This ring closes the gear side of a drive wheel and carries the traction motor. It stands still inside the turning wheel.

All positions are from the wheel's middle plane, and angles run anticlockwise from the horizontal, seen from the motor. A ring gear, 133.85 mm outside, ends at 40 mm and is clamped by this part through nine M5 threads at radius 62.5 mm in the case behind. The threads stand at every 30° except 30, 150 and 270°. The ring gear's two 4 mm dowels stand out by 3 mm at that radius, at 30 and 150°. The wheel bearing's inner ring, 150 mm bore, ends at 34 mm; shims between 0.3 and 1.52 mm go on it, and a side knock pushes it outward with 7.4 kN. A rotating lip seal for a 165 mm shaft runs from 36 to 44 mm. The motor weighs 7.5 kg and seats at 47.5 mm, with a 110 mm pilot 5 mm long and four M8 screws on 145 mm, at 45, 135, 225 and 315°. Grease must stay in. 400 a year.

Four jobs meet in 12.7 mm of length, all of them round, so the flange is turned from a ring of C45.

Its outside is 165 mm and ground, as the land for the lip seal, with a 1.5 mm chamfer to lead the lip on. As turned, C45 has only about 200 HB, and the lip would wear a groove in it, so before it is ground the land is induction hardened to at least 45 HRC, 1 mm deep. That can warp the ring by a few hundredths, so the bore, the seats and the dowel holes are finished after it. Behind the land it steps down to 160 mm, and a skirt reaches over the ring gear to 34.8 mm. That leaves 0.8 mm to the bearing for the shim, so the end float is set by measuring and not by close tolerances on every part in the stack.

Nine countersunk M5 screws clamp flange and ring gear together. A side knock of 7.4 kN adds 0.8 kN to each. Their heads lie under the face, where the motor seats.

The 110 mm bore takes the motor's pilot. A groove 1.5 mm deep in it holds an O-ring of 2 mm cord, squeezed by a quarter. The nine screw holes and the four M8 threads run right through outside it, so threadlocker on the screws and flange sealant on the ring gear close them to the grease. Two blind holes of 4.03 mm slide over the dowels that locate the ring gear.

The part in build123d (millimetres):

```python
"""Motor flange."""

from math import cos, radians, sin, tan
from build123d import *

LEAD = 0.5  # lead-in chamfer
SLIDING = {4: 4.03, 8: 8.03}  # oversize reamers for the sliding end of an m6 dowel, where a second dowel or a close pilot must go in with it
CLEAR = {3: 3.4, 4: 4.5, 5: 5.5, 6: 6.6, 8: 9, 10: 11, 12: 13.5}
SUNK_HEAD = 2.24  # ISO 10642 head, in diameters
SINK = 0.2  # countersunk heads lie this far under the face
DRILL_POINT, REAM_STOCK, REAM_ROOM = 118, 0.2, 1
WHEEL_W = 88
CORNERS = [45, 135, 225, 315]
CORD_GROOVE = 2.65
WHEEL_BEARING, WHEEL_BEARING_Z = (150, 190, 20), 14  # 61830
WHEEL_SEAL = (165, 190, 8)
LAND_R = WHEEL_SEAL[0] / 2  # induction hardened to at least 45 HRC, 1 mm deep, then ground
ABUT_R, ABUT_Z = 80, WHEEL_BEARING_Z + WHEEL_BEARING[2]
LAND_Z = WHEEL_W / 2 - WHEEL_SEAL[2]
SHIM_GAP = 0.8
SKIRT_Z = ABUT_Z + SHIM_GAP
PLANET_ANGLES = [90, 210, 330]
POST_ANGLES = [30, 150, 270]
RING_1_R, RING_1_Z, CASE_M, CASE_SCREW_R, CASE_SCREW_SPREAD = 67, 40, 5, 62.5, 30
CASE_DOWEL_D = 4
CASE_DOWEL_DEPTH = 3.5
CASE_SCREW_ANGLES = [a + k * CASE_SCREW_SPREAD for a in PLANET_ANGLES for k in (-1, 0, 1)]
MOTOR_FACE = 47.5
MOTOR_PILOT_R = 55
MOTOR_M = 8
MOTOR_SCREW_R = 72.5
MOTOR_GROOVE_R, MOTOR_GROOVE_Z = 56.5, 43.4  # for an O-ring 110 x 2


def polar(radius, angle):
    return radius * cos(radians(angle)), radius * sin(radians(angle))


def around(radius, angles, z=0, down=True):
    """Places on a circle, facing up; or facing down, for what enters from below."""
    return [Location((*polar(radius, a), z), (0 if down else 180, 0, 0)) for a in angles]


def section(*corners):
    """Half section of a round piece. A corner is (r, z), (r, z, chamfer) or (r, z, 0, radius)."""
    with BuildSketch(Plane.XZ) as sketch:
        with BuildLine():
            Polyline(*[c[:2] for c in corners], close=True)
        make_face()
        for c in (c for c in corners if len(c) > 2):
            vertex = sketch.vertices().sort_by_distance((*c[:2], 0))[0]
            chamfer(vertex, c[2]) if c[2] else fillet(vertex, c[3])
    return sketch.sketch


def band(r0, r1, z0, z1):
    return section((r0, z0), (r1, z0), (r1, z1), (r0, z1))


def turned(profile):
    with BuildPart() as part:
        revolve(profile, Axis.Z)
    return part.part


def cut(tool, places):
    with Locations(*places):
        add(tool, mode=Mode.SUBTRACT)


def point_length(d):
    return d / 2 / tan(radians(DRILL_POINT / 2))


def reamed(d, depth):
    r, deep = (round(d) - REAM_STOCK) / 2, depth + REAM_ROOM
    return turned(section((0, 0), (d / 2, 0), (d / 2, -depth), (r, -depth), (r, -deep), (0, -deep - point_length(2 * r))))


def bored(d, depth):
    return turned(band(0, d / 2, -depth, 0))


def countersunk(m, depth):
    wide, r = SUNK_HEAD * m / 2 + SINK, CLEAR[m] / 2
    return turned(section((0, 0), (wide, 0), (r, r - wide), (r, -depth), (0, -depth)))


def motor_flange_section():
    return section((RING_1_R, SKIRT_Z, LEAD), (ABUT_R, SKIRT_Z), (ABUT_R, LAND_Z), (LAND_R, LAND_Z), (LAND_R, MOTOR_FACE, 1.5),
                   (MOTOR_PILOT_R, MOTOR_FACE, LEAD), (MOTOR_PILOT_R, RING_1_Z), (RING_1_R, RING_1_Z))


with BuildPart() as part:
    revolve(motor_flange_section(), Axis.Z)
    revolve(band(MOTOR_PILOT_R, MOTOR_GROOVE_R, MOTOR_GROOVE_Z, MOTOR_GROOVE_Z + CORD_GROOVE), Axis.Z, mode=Mode.SUBTRACT)
    # Threadlocker on all the screws and flange sealant on the ring gear keep the grease in
    cut(countersunk(CASE_M, MOTOR_FACE - RING_1_Z), around(CASE_SCREW_R, CASE_SCREW_ANGLES, MOTOR_FACE))
    cut(bored(MOTOR_M, MOTOR_FACE - SKIRT_Z), around(MOTOR_SCREW_R, CORNERS, MOTOR_FACE))
    cut(reamed(SLIDING[CASE_DOWEL_D], CASE_DOWEL_DEPTH), around(CASE_SCREW_R, POST_ANGLES[:2], RING_1_Z, down=False))

result = part.part
```
